- One of a vehicle's suspension levers. It hangs on a frame pin, carries the front left castor at one end, and rests its other end on the drive wheel's beam.
- Datum: forward from the wheel's axle, heights from the floor.
- Pin: 210 forward, 82 high, in a bearing boss with a 36 mm spigot.
- Castor plate: 12 thick, its underside 105 high, from 250 to 368 forward, joined to the lever's inner face. The castor swivels 315 forward and 55 inboard of that face; its wheels turn below, up to 75 high.
- Rest: a flat bronze pad, 84 long and 12 wide, 173 high, centred over the axle. Both levers swing about 3 degrees, so the contact slides.
- The wheel's beam lies in the same plane, with a hub of 72 radius centred 100 high.
- Covers begin 216 high. The lever goes on sideways over a frame edge 55 high.
- Worst load: 3.2 kN down at the pin.
- 150 a year.

The levers divide 3.2 kN into 2.1 kN at the castor, 105 mm from the pin, and 1.1 kN at the pad, 210 mm away. A flat profile does this: 12 mm S355, laser-cut, as wide as the pad.

From the pin the beam arches over the hub and comes down on the pad. The worst place of the arch is about 18.5 mm deep, 49 mm from the contact. There 1.06 kN x 49 mm gives 52 N m and about 75 MPa. At the other end the castor stands 61 mm beside the beam's middle and twists it with 2.1 kN x 61 mm = 130 N m, or about 90 MPa of shear where it is 38 mm deep. The steel yields at 355, and at about 205 in shear.

The end on the pad is a slipper of 100 mm radius. When the beam tilts 3.5 degrees, the pad tilts about 3 the other way, so the contact wanders 12 mm along the slipper and 23 mm along the pad; they reach 24 and 42 mm from their middles. At the other end of the swing it lies 10 mm farther from the arch, where 1.06 kN x 59 mm gives 63 N m and about 90 MPa. The underside at the pin is 57 high and passes over the frame's edge with 2 mm to spare, and the tail rises to clear the castor's wheels.

The boss's seat is bored and the slipper milled in one set-up, because their distance decides how level the vehicle stands.

The model, in CadQuery:

```python
"""Left castor beam, seen from its outer side: x runs backward from the wheel's axle, so forward is -x; y is the height above the floor, and z runs outward from the inner face."""

import math
import cadquery as cq

LEAD_IN = 0.5
HINGE = (210, 82)
BOSS_SPIGOT = 36
BEAM_T = 12
BEAM_TOP = 124
BEAM_BELLY = 57
BEAM_TAIL = (358, 98)
WEAR_PAD = (84, 12, 3)
WEAR_PAD_Z = 170
SLIPPER_R, SLIPPER_L, SLIPPER_TOP = 100, 48, 188
ARCH_BELOW, ARCH_ABOVE, ARCH_HOLE = (-60, 182), (-74, 202), (-160, 116, 28)
JAW_Y = (261, 276)  # the underside bends into the tail at the first; the second isn't used here


def beam_tail():
    """The castor's end of a beam, from below its pin round to above it. The belly passes over the frame's edge when the beam is slid on, and the tail clears the castor's wheels."""
    y, (tail, foot) = HINGE[0], BEAM_TAIL
    return [(y + 18, BEAM_BELLY, 25), (JAW_Y[0], foot - 14, 60), (tail, foot, 6), (tail, BEAM_TOP, 6)]


SLIPPER_Z = WEAR_PAD_Z + WEAR_PAD[2]


def castor_beam_blank(stock=0):
    """It arches over the hub of the wheel's beam. The slipper is cut with stock, and milled smooth."""
    half = SLIPPER_L / 2
    toe = SLIPPER_Z + SLIPPER_R - math.sqrt(SLIPPER_R**2 - half**2)
    # corners (x, y, radius)
    corners = [
        (half, SLIPPER_TOP, 6), (*ARCH_ABOVE, 50), (-HINGE[0], BEAM_TOP, 60),
        *[(-y, z, r) for y, z, r in beam_tail()[::-1]], (30 - HINGE[0], BEAM_BELLY, 25), (*ARCH_BELOW, 30),
    ]
    blank = (
        cq.Workplane("XY")
        .moveTo(-half, toe)
        .threePointArc((0, SLIPPER_Z - stock), (half, toe))
        .polyline([c[:2] for c in corners], includeCurrent=True)
        .close()
        .extrude(BEAM_T)
    )
    for x, y, radius in corners:
        blank = blank.edges(cq.selectors.NearestToPointSelector((x, y, BEAM_T / 2))).fillet(radius)
    return blank


def make_left_castor_beam():
    return (
        castor_beam_blank()
        .faces(">Z").workplane(origin=(0, 0, 0))
        .pushPoints([ARCH_HOLE[:2]])
        .hole(ARCH_HOLE[2])
        # the boss's seat, with a lead-in at the outer face
        .faces(">Z").workplane(origin=(0, 0, 0))
        .pushPoints([(-HINGE[0], HINGE[1])])
        .cskHole(BOSS_SPIGOT, BOSS_SPIGOT + 2 * LEAD_IN, 90)
    )


result = make_left_castor_beam()
```
